To make a sinking pool robot almost weightless, each side needs at least 2 N of lift from the empty space within its track. Counting rearward from the front axle and up from the floor, the tips of the lower run's teeth lie at 11 mm, and those of the upper run fall from 101 at 133 to 84 at 231; the front wheel ends at 63 and the rear one begins at 305. Across, 43.5 mm are free between hull and side cover. Two posts of the cover cross this space 178 back, at heights of 36 and 74, and taper from 9.9 at the cover to 9.0. Two snap fingers of the cover cross it too, from 117 to 131 back at a height of 62 and from 233 to 247 at 46; they must stay free to bend. The tracks sag and flutter, so stay 6 clear of their teeth. It lives 5 m deep at most, and 120,000 are needed a year.

The block fills the track's wedge: 98 long, 74 high in front and 56 behind, and 42.7 thick. Its top edge slopes like the upper run, which keeps 8 mm to the teeth along both runs. That makes about 0.26 litres. With foam of some 0.1 kg per litre, the lift is 0.26 × 0.9 × 9.8 = 2.3 N. At 5 m the water presses on the block with 0.5 bar. If that took a tenth of its volume, (0.234 − 0.026) × 9.8 = 2.04 N would remain, so the foam must have closed cells and be stiff enough to shrink no further.

Foaming it in a shut mould gives a closed skin and needs no cutting. The mould parts at mid-thickness, so the sides lean 1.5° both ways, and one shape serves left and right.

Two through holes slip over the posts. They are 9.6 across in the middle, where they fit the posts closely, and flare toward both faces. Hull and cover then trap the block, so it needs neither glue nor screws. Corners are rounded by 8.

The part in CadQuery (millimetres):

```python
"""Float. A foam block on the cover's two front posts, tapered like the track. x counts rearward from the front axle and y up from the floor; z runs across, and z = 0 is its middle."""

import math
import cadquery as cq

WALL = 2.5
DRAFT = 1.0
WHEELBASE = 337
FRONT_R = 68  # over the ribs
FRONT_TEETH = 40
REAR_TEETH = 21
BAND = 3
RIB_H = 2.4
TOOTH_H = 5.9
FRONT_PITCH_R = FRONT_R - RIB_H - BAND / 2
REAR_PITCH_R = FRONT_PITCH_R * REAR_TEETH / FRONT_TEETH
REAR_R = REAR_PITCH_R + RIB_H + BAND / 2
SPAN = math.hypot(WHEELBASE, FRONT_R - REAR_R)
TILT = math.degrees(math.asin((FRONT_R - REAR_R) / SPAN))  # of the line of centres
COVER_FACE = 199.5
COVER_POSTS = [(178, 36), (178, 74), (274, 28), (274, 54)]
FLOAT_FRONT, FLOAT_REAR, FLOAT_IN, FLOAT_GAP = 133, 231, 154, 8  # the gap is to the track's teeth


def pegs(places, d, height, draft):
    """Round core pins, d across at the workplane and widening upward by the draft."""
    wide = d + 2 * height * math.tan(math.radians(draft))
    pin = cq.Solid.makeCone(d / 2, wide / 2, height)
    return cq.Workplane("XY").pushPoints(places).eachpoint(lambda loc: pin.moved(loc))


def outline(*points, radius):
    return cq.Sketch().polygon([*points, points[0]]).vertices().fillet(radius).reset()


half, reach = (COVER_FACE - WALL - 0.3 - FLOAT_IN) / 2, FRONT_PITCH_R - BAND / 2 - TOOTH_H - FLOAT_GAP
slope, low = math.radians(2 * TILT), FRONT_R - reach
high = [(y, FRONT_R + (reach - y * math.sin(slope)) / math.cos(slope)) for y in (FLOAT_REAR, FLOAT_FRONT)]

block = (
    cq.Workplane("XY")
    .placeSketch(outline((FLOAT_FRONT, low), (FLOAT_REAR, low), *high, radius=8))
    .extrude(half, taper=1.5)
    .cut(pegs(COVER_POSTS[:2], 9.6, half + 1, DRAFT))
)

result = block.mirror("XY", union=True)
```
